- Climbs inside a hoist's post and carries the cradle on its front. 500 a year; often under fresh water.
- Datum: middle of the front face's top edge. Sizes run down and back from it.
- Post: opening 120 mm wide between two lips, inner wall 79 back. The 40 mm rollers run between the lips, 29.9 back, and rear walls 71.6 back; from there to the inner wall the post is only 108 mm wide.
- Two pressed 22.2 mm axles cross it, at 46 down, 49.9 back and at 344 down, 51.6 back. Rollers start 54 off centre, with 5.4 kN each.
- Cradle: 1/2 in bolts 29 either side, 160 and 451 down. It pushes back with about 12 kN near 426 down.
- Lowest position: it lands, 399 down, on a plate whose front edge is 22 back.
- Highest: a stop meets its top, 30 to 71 back and 43 to 84 to one side.
- Inside, 22 down and 32 back, an 81 mm sheave turns on a 1/2 in bolt. Its 4.76 mm rope must not slip past the rim.

The cradle pushes hardest below the level where the carriage has to land. So the front must run on past the landing plate while the sides stop on it.

A channel open to the rear does this. It is a 6061-T6 extrusion, 101.6 × 76.2 mm and 470 mm long. The front wall is 9.5 mm, because the upper cradle bolts pull on it between the sides; the side walls are 6.35 mm. They stand 88.9 mm apart inside, which leaves 4 mm beside the sheave, too little for the rope.

At the foot the sides are milled away to leave a tongue 17 mm deep, which passes 5 mm in front of the landing plate. Two heels, 18 mm deep, land on it. The tongue takes the 12 kN, so it runs into the sides through a 50 mm radius instead of a sharp notch. This is still the most stressed place and needs a load test.

The sheave's supports are welded in, which would pull the axle holes out of line, so those are reamed afterwards.

CAD program (CadQuery, mm):

```python
"""Carriage. Its origin is the middle of the front face's top edge."""

from math import radians, tan
import cadquery as cq

IN = 25.4
STROKE = 60 * IN
PLATE = 6.35
HEAVY = 9.53
LARGE_HOLE = 13.5
POST_R = 1.2
TRACK = 41.7
LIP_T = 5 / 16 * IN  # the upper rollers run on the lips
STOP_Z = 1915
NOSE_RISE = 14
CARRIAGE_X, CARRIAGE_TOP, CARRIAGE_W, CARRIAGE_D = 22, 1199, 4 * IN, 3 * IN
CARRIAGE_L = 470
CARRIAGE_FRONT, CARRIAGE_R, CARRIAGE_INNER_R = HEAVY, 11, 3  # the front wall takes the cradle bolts' pull
HEAD_DROP = 22
TONGUE_X = 5  # the carriage's foot is cut back to here, to pass the foot plate
SWEEP_R, SWEEP_ANGLE, SWEEP_RISE = 50, 50, 4  # the tongue takes the cradle's thrust, and sweeps into the side walls without a notch
LANDING_W, LANDING_R = 18, 8  # the heels that land on the foot plate, and the radius at their roots
ROLLER_D = 40
AXLE_BORE = 7 / 8 * IN
AXLE_DROP = 46
AXLE_PITCH = 298
AXLES = [(-LIP_T - ROLLER_D / 2, CARRIAGE_TOP - AXLE_DROP),  # the upper rollers bear on the lips,
         (-LIP_T - TRACK + ROLLER_D / 2, CARRIAGE_TOP - AXLE_DROP - AXLE_PITCH)]  # the lower ones on the rear walls
TUBE_H = 5 * IN
BEAM_TOP = 900
CRADLE_BOLT_Y, UPPER_BOLT, LOWER_BOLT = 29, 139, 25  # above and below the beam
HIGHEST = STOP_Z + NOSE_RISE - CARRIAGE_TOP
LOWEST = HIGHEST - STROKE
TONGUE_L = PLATE - LOWEST - (CARRIAGE_TOP - CARRIAGE_L)  # the heels behind it land on the foot plate


def foot_cut():
    """What each side wall of the carriage loses at its foot: x from the front face, y up from the lower end."""
    tongue, heel, knee = TONGUE_X - CARRIAGE_X, LANDING_W - CARRIAGE_D, TONGUE_L + SWEEP_RISE
    apex = knee + (tongue - heel) / tan(radians(SWEEP_ANGLE))
    return (
        cq.Workplane("XZ", origin=(0, CARRIAGE_W, -CARRIAGE_L))
        .polyline([(tongue, 0), (tongue, knee), (heel, apex), (heel, TONGUE_L), (-CARRIAGE_D, TONGUE_L), (-CARRIAGE_D, 0)])
        .close()
        .extrude(2 * CARRIAGE_W)
        .edges(cq.selectors.NearestToPointSelector((tongue, 0, knee - CARRIAGE_L)))
        .fillet(SWEEP_R)
        .edges(cq.selectors.NearestToPointSelector((heel, 0, apex - CARRIAGE_L)))
        .fillet(LANDING_R)
    )


SIDES = (-1, 1)  # near, far
CRADLE_BOLTS = [(side * CRADLE_BOLT_Y, z) for z in (BEAM_TOP + UPPER_BOLT, BEAM_TOP - TUBE_H - LOWER_BOLT) for side in SIDES]

channel = (
    cq.Workplane("XY", origin=(-CARRIAGE_FRONT - 2 * CARRIAGE_D, 0, -CARRIAGE_L))
    .box(2 * CARRIAGE_D, CARRIAGE_W - 2 * PLATE, CARRIAGE_L, centered=(False, True, False))
    .edges("|Z")
    .fillet(CARRIAGE_INNER_R)
)

carriage = (
    cq.Workplane("XY", origin=(-CARRIAGE_D, 0, -CARRIAGE_L))
    .box(CARRIAGE_D, CARRIAGE_W, CARRIAGE_L, centered=(False, True, False))
    .edges("|Z and >X")
    .fillet(CARRIAGE_R)
    .cut(channel)
    .edges("|Z and <X")
    .fillet(POST_R)
    .cut(foot_cut())
)
carriage = (
    carriage.copyWorkplane(cq.Workplane("YZ"))
    .pushPoints([(0, -HEAD_DROP)] + [(y, z - CARRIAGE_TOP) for y, z in CRADLE_BOLTS])
    .hole(LARGE_HOLE)
)
carriage = (
    carriage.copyWorkplane(cq.Workplane("XZ", origin=(0, -CARRIAGE_W / 2, 0)))
    .pushPoints([(x - CARRIAGE_X, z - CARRIAGE_TOP) for x, z in AXLES])
    .hole(AXLE_BORE)
)

result = carriage
```
